- Fixes a cross rod under a drone's camera plate, four to a rod. Plate and rods must act as one rigid piece.
- Datum: the rod's axis, 4.5 mm under the plate's flat underside.
- Rod: 4.97 mm, ground. It is slid in endways before the plate's screws are tightened.
- Plate: two M3 x 10 screws come down through it, 8 mm to each side of the axis. They reach 8.3 mm below its underside. No loose nuts: nobody can hold them there.
- Neighbours along the rod stand at a pitch of 16 mm. At each end of the rod an upright side plate stands 4.6 mm from the middle of the last one. Below the axis 10 mm is free.
- Load: 7.5 N up or down at 3 g. The four together must keep the rod from turning when a hand knob on its end is tightened to 0.25 N m.
- 3,200 a year, as light as is sensible.

Holding the rod up is easy at 7.5 N. Keeping it from turning decides the shape, so the part has to pinch.

- **Slit:** one ear is cut through to the bore by a 0.5 mm slit, and that ear's screw draws it shut. The other ear stays solid and is tightened first, so it fixes the part's place.
- **Grip:** at 0.15 N m the screw pulls with 250 N. Two faces at a radius of 2.5 mm then hold 2 x 0.15 x 250 x 2.5 = 190 N mm. Four clamps give 0.75 N m. Even if bending the ear costs half of that, it exceeds 0.25.
- **Nuts:** 4.2 mm holes take press nuts from below. They are set with a 0.45 mm steel shim in the slit; without it the press would bend the ear shut for good, and the rod would no longer go in. The ears are 5.5 mm thick, so the screws pass right through them.
- **Body:** 9 mm wide and 9 mm high, with 2 mm of wall beside the bore.
- **Process:** milled from 6061-T6 bar, with the bore reamed to 5.00 mm in a jig. The part is then turned over, faced and slit.

The part in CadQuery (millimetres):

```python
"""Rod clamp. The screw of the +x ear draws its slit shut on the rod. z runs along the rod; the face at y = CLAMP_H lies under the camera plate."""

import cadquery as cq

CLINCH_D = 4.2  # hole for an M3 press nut
ROD_D = 5
CLAMP_W = 9
CLAMP_H = 4.5
CLAMP_EAR = 5.5
CLAMP_PITCH = 16
CLAMP_ROUND = 2
SLIT_Y, SLIT_W = 1.7, 0.5  # through the ear that lies under the plate's middle

ears = (
    cq.Workplane("XZ", origin=(0, CLAMP_H, 0))
    .slot2D(CLAMP_PITCH + CLAMP_W, CLAMP_W)
    .rarray(CLAMP_PITCH, 1, 2, 1)
    .circle(CLINCH_D / 2)
    .extrude(CLAMP_EAR)
)
rod = cq.Workplane("XY").circle(ROD_D / 2).extrude(CLAMP_W, both=True)
slit = (
    cq.Workplane("XY", origin=(0, SLIT_Y, 0))
    .box(CLAMP_PITCH + CLAMP_W, SLIT_W, CLAMP_W, centered=(False, False, True))
)

clamp = (
    cq.Workplane("XY")
    .box(2 * CLAMP_H, 2 * CLAMP_H, CLAMP_W)
    .edges("|Z and <Y")
    .fillet(CLAMP_ROUND)
    .union(ears)
    .cut(rod)
    .cut(slit)
)

result = clamp
```
